The last turning part of a toy's planetary gearbox takes its drive from three planets and passes it to a push-in cross axle. Distances are along the axis from a plane 0.1 mm in front of the gearbox's front face.

- Planets: three, on a 4.8 mm radius, 2.9 wide from 8.1 to 11.0, bored 2.2.
- Ring gear: starts at 7.9; 14.6 across its tooth tips.
- Bearing: a 7.4 mm bore in an ABS housing, from 0.1 to 6.4.
- Previous stage: its disc begins at 11.2, and a 1.8 mm centring pin on it reaches forward to 6.9.
- Cross axle: 4.75 across, ribs 1.8, pushed in from the front and pulled out by pupils. It must stay in by friction.

The output turns at up to 350 rpm and sees 0.048 N m when stalled. Gears and pins are greased; the front bearing runs dry. Make 40,000 a year.

Acetal runs dry in an ABS bore and springs enough to hold an axle, so disc, pins and journal are one acetal moulding. The planets' pins are greased, so acetal is safe there whatever the planets are made of.

The disc is 13.6 mm across, which clears the ring's teeth by 0.5 mm a side. Its three 2 mm pins share the stall torque: 0.048 N m / 4.8 mm / 3 = 3.3 N each. About 1.5 mm from the disc, that bends them with some 7 MPa.

The journal is 7.2 mm. A 9.2 mm collar behind it meets the end of the bearing with 0.1 mm play and takes the pull when an axle is drawn out. The cross socket is 6.4 mm deep and 0.04 mm under the axle's size, for friction. Behind it a 2 mm bore centres the previous stage. Pin tips and bore have 0.3 mm chamfers, because everything is fitted blind from behind.

CAD program (build123d, mm):

```python
"""Output carrier."""

import math
from build123d import *

PLAY = 0.1  # the journal's front end lies three times this behind the datum
GRIP = 0.02  # interference a side between the socket and the cross axle, whose diameter is held within 0.02
AXLE_D = 4.75
AXLE_RIB = 1.8
MODULE = 0.4
SUN_TEETH = 10
PLANET_TEETH = 14
ORBIT = MODULE * (SUN_TEETH + PLANET_TEETH) / 2
PLANET_W, PLANET_PIN, CARRIER_D, CARRIER_T, PILOT_D = 2.9, 2, 13.6, 1.2, 1.8
OUTPUT_D = 7.2
SOCKET_END = 6.7
BEARING_END = 6.4
STAGE_Y = (12.5, 8.1)  # front faces of the fast and the slow planets
RUN = 0.2
LEAD = 0.3  # chamfer on the gear train's pins, bores and tooth ends
ADD, CUT, KEEP = Mode.ADD, Mode.SUBTRACT, Mode.INTERSECT
BASE = (Align.CENTER, Align.CENTER, Align.MIN)
AXIS = [(0, 0)]


def sin(angle):
    return math.sin(math.radians(angle))


def cos(angle):
    return math.cos(math.radians(angle))


def tan(angle):
    return math.tan(math.radians(angle))


def polar(r, angle):
    return r * cos(angle), r * sin(angle)


def prism(sketch, z0, z1, draft=0, mode=ADD):
    """The sketch from z0 to z1, narrowing by the draft."""
    return extrude(Pos(0, 0, z0) * sketch, abs(z1 - z0), dir=(0, 0, z1 - z0), taper=draft, mode=mode)


def posts(d, z0, z1, places=AXIS, draft=0, mode=ADD):
    """Round posts or holes, d across at z0 and narrowing by the draft toward z1."""
    h = abs(z1 - z0)
    ends = [d / 2, d / 2 - h * tan(draft)][:: 1 if z1 > z0 else -1]
    with Locations(*[(x, y, min(z0, z1)) for x, y in places]):
        Cone(*ends, h, align=BASE, mode=mode) if draft else Cylinder(d / 2, h, align=BASE, mode=mode)


def tipped(d, z0, z1, places=AXIS):
    """Round pins from z0, with a chamfer at their tip z1."""
    neck = z1 - math.copysign(LEAD, z1 - z0)
    posts(d, z0, neck, places)
    posts(d, neck, z1, places, 45)


def lead_in(d, z, inward):
    """The chamfer at the mouth z of a bore, which runs up (1) or down (-1) from there."""
    posts(d + 2 * LEAD, z, z + inward * LEAD, draft=45, mode=CUT)


def cross(d=AXLE_D - 2 * GRIP, rib=AXLE_RIB + 0.04):
    """Section of the system's cross axle; as it stands, the hole that grips one."""
    with BuildSketch() as sketch:
        Rectangle(2 * d, rib)
        Rectangle(rib, 2 * d)
        Circle(d / 2, mode=KEEP)
    return sketch.sketch


def planet_places():
    return [polar(ORBIT, 120 * k) for k in range(3)]


def planet_carrier(y):
    """The disc in front of a stage, with its three pins."""
    posts(CARRIER_D, y - 0.1 - CARRIER_T, y - 0.1)
    tipped(PLANET_PIN, y - 0.1, y + PLANET_W, planet_places())


with BuildPart() as carrier:
    planet_carrier(STAGE_Y[1])
    tipped(OUTPUT_D, STAGE_Y[1] - 0.1, 3 * PLAY)
    posts(OUTPUT_D + 2, BEARING_END + 0.1, STAGE_Y[1] - 0.1)  # thrust face
    prism(cross(), 0, SOCKET_END, mode=CUT)
    posts(PILOT_D + RUN, SOCKET_END, STAGE_Y[1], mode=CUT)
    lead_in(PILOT_D + RUN, STAGE_Y[1] - 0.1, -1)

result = carrier.part
```
